- Ties two upright side plates into one carrier, and makes them share a vertical roller load of 4.7 kN that may fall unevenly on them.
- The side plates are 12 mm thick, with inner faces 128 mm apart. One bridge lies on their top edges, one under their bottom edges.
- Each edge has three M6 threads in mid-thickness, 25 mm apart and 14 mm deep.
- Where it is fitted, the edges are straight for at least 74 mm.
- Levers swing past outside, with inner faces 156 mm apart.
- It must come off for access to the rollers.
- 300 a year, dry hall.

Uneven load tries to push one side plate down past the other, which bends the two bridges across their thickness. At worst all of it falls on one side plate and half, 2.35 kN, must cross: 1.175 kN in each bridge. Over the 128 mm between the side plates, with both ends held, that is 1.175 x 64 = 75 N m, or 95 MPa in a section of 74 x 8 mm, against a yield point of 355 MPa. The bridges flex by 0.3 mm, and the side plates' own bending adds to that.

The screws must keep each end flat on its 12 mm edge: 1.175 x 70 = 82 N m over a lever of 6 mm is 13.7 kN, and with the direct pull 5 kN for each of three screws. An M6 of class 8.8 is tightened to about 9 kN.

So a flat plate will do. It is 74 mm wide, as much as the edges offer. In its own plane it is far stiffer, and three screws in a 50 mm row at each end resist racking fore and aft.

Its length is 154 mm. That covers both side plates, which measure 152 mm over their outer faces, and still passes between the levers with 1 mm on each side.

S355, 8 mm thick: an M6 x 20 screw then has 12 mm in the thread, twice its diameter, and does not reach the bottom of the 14 mm hole. The screw holes are 6.6 mm, so the side plates can settle parallel before the screws are tightened. The same laser-cut piece fits top and bottom.

CAD program (build123d, mm):

```python
"""Bridge."""

from build123d import *

CHEEK_IN = 64
CHEEK_T = 12
BRIDGE_W = 74
BRIDGE_T = 8
BRIDGE_PITCH = 25
BRIDGE_SCREWS = [k * BRIDGE_PITCH for k in (-1, 0, 1)]

with BuildPart() as bridge:
    with BuildSketch():
        RectangleRounded(BRIDGE_W, 2 * (CHEEK_IN + CHEEK_T) + 2, 3)
    extrude(amount=BRIDGE_T)
    with Locations(*[(x, way * (CHEEK_IN + CHEEK_T / 2)) for x in BRIDGE_SCREWS for way in (-1, 1)]):
        Hole(6.6 / 2)

result = bridge.part
```
